A towel rail's upright is held off the wall by square standoffs, each fixed by one screw along its axis. This part, on the back of the upright, gives that screw its thread and stops the standoff turning.

- Upright: stainless 304, wall 1.2 mm, with a 4.5 mm hole on the screw's axis. A heating cable runs inside, so the screw's tip must not pass the wall's inner face.
- Standoff: 21 mm square bore with sharp corners. It slides over this part and closes against the upright, so everything here, including the joint to the upright, must lie within that bore.
- Screw: M4 x 8. Its head sits on a 3.42 mm plate inside the standoff, which rests on this part.
- Loads: 130 N downward and 730 N of screw tension.
- Damp bathroom air; both parts are painted 80 µm thick.
- 30,000 a year.

The screw's length settles the thickness. Of its 8 mm, the plate takes 3.42 mm and the upright's wall may take 1.2 mm, so at least 3.38 mm must be thread. Strip of 3.42 mm does it and gives nearly five turns of M4. It is also under three times the upright's wall, so the two can be welded without burning the thin one.

It is stainless 304, like the upright, blanked from strip, then drilled and tapped.

The outline is 20.6 mm square, 0.2 mm a side smaller than the bore. That stops rotation and leaves room for the paint. The corners have 1.7 mm radii, which spare the die.

A weld round the outside would foul the standoff. So the left and right sides each have a notch, 9 mm high and 3.5 mm deep, and the welds lie inside the square.

CAD program (CadQuery, mm):

```python
"""Pad."""

import cadquery as cq

STANDOFF = 25
STANDOFF_WALL = 2
PLAY = 0.2  # a side, round the pads and end plates
PAD_T, PAD_R = 3.42, 1.7  # pads and end plates
PAD_SCREW = 4
NOTCH_W, NOTCH_D = 9, 3.5  # room for the welds at a pad's sides
STANDOFF_BORE = STANDOFF - 2 * STANDOFF_WALL
PAD = STANDOFF_BORE - 2 * PLAY

notches = (
    cq.Workplane("XY")
    .pushPoints([(-PAD / 2, 0), (PAD / 2, 0)])
    .rect(2 * NOTCH_D, NOTCH_W)
    .extrude(PAD_T)
)

pad = (
    cq.Workplane("XY")
    .rect(PAD, PAD)
    .extrude(PAD_T)
    .cut(notches)
    .edges("|Z")
    .fillet(PAD_R)
    .faces(">Z")
    .workplane(origin=(0, 0, PAD_T))
    .hole(PAD_SCREW)
)

result = pad
```
